Worn contact fingers in our breaker are changed on site with hand tools, and this pin is what has to come out. There is one in each of three poles, so 900 a year.

It is the hinge for eight copper fingers, each 6 thick with an eye of 8.2 and a disc spring of the same bore beside it. They stand in slots 6.75 wide in a copper block 100 wide, which is bored 8 right through, so the pin is supported on both sides of every finger. The fingers rock by about 5 degrees at each operation. With the breaker open, a spring presses each one forward with 23 N, 53 below the pin, and its heel bears on the block 18 above the pin. In a fault, allow 400 N from each on the pin.

In service the walls of the arc chute stand 53 from the block's middle on either side. With the chute off, the way out is clear on an outer pole's outer side; elsewhere a phase barrier has to come off first. The pin must not wander while the breaker works, and must still slide out after years in an indoor cell, without the block being removed.

A plain pin with a clip at each end can be taken out from either side: pull both clips, slide the pin.

It is ground to 7.95, which leaves 0.05 in the block's bore, so that it slides. But the fingers' springs load it even with the breaker open: 23 × (53 + 18) / 18 = 91 N at each finger, 730 N in all. With a friction of 0.15 in the eyes and again in the block, it takes up to 2 × 0.15 × 730 = 220 N to move. That is too much for bare fingers; pliers that grip the end at its groove draw it out. Strength is no issue. With support on both sides of each finger, the shear is 400 / 2 / 50 mm² = 4 MPa. Wear and rust matter more, so I chose stainless 420, hardened to 48 HRC. It resists the rocking of the fingers and needs no plating, which would wear off or tighten the fit.

The grooves leave 0.3 of end play over the 100 wide block. Outside them the ends are only 1.2 long. That makes the pin 104.2 overall and keeps each end about 0.9 from the chute's wall. The ends are chamfered, so that the pin finds its way through eight eyes when it goes back.

The grooves are turned in bright bar, which is then hardened and ground centreless.

The part in OpenSCAD (millimetres):

```openscad
// Finger pin, along z from its middle. With the chute off it slides endways out of the block, so that the fingers are changed in place.

$fn = 96;

RUN = 0.05;
END_PLAY = 0.3;
STUD_W = 100;
FINGER_PIN_D = 8;
FINGER_PIN_TAIL = 1.2;
CLIP = [6, 12, 0.7];  // groove, outside, thickness

d = FINGER_PIN_D;
grip = STUD_W;
tail = FINGER_PIN_TAIL;
chamfer = 0.5;

reach = (grip + END_PLAY) / 2;

// The half section of a pin's end that takes a DIN 6799 clip, from the groove out to the axis.
function grooved_end(d, tail) =
    let (
        r = (d - RUN) / 2,
        groove = CLIP[0] / 2,
        shoulder = reach + CLIP[2] + RUN,
        end = shoulder + tail
    )
    [
        [r, reach],
        [groove, reach],
        [groove, shoulder],
        [r, shoulder],
        [r, end - chamfer],
        [r - chamfer, end],
        [0, end]
    ];

module pin() {
    top = grooved_end(d, tail);
    bottom = [for (i = [len(top) - 1 : -1 : 0]) [top[i][0], -top[i][1]]];
    rotate_extrude()
        polygon(concat(top, bottom));
}

pin();
```
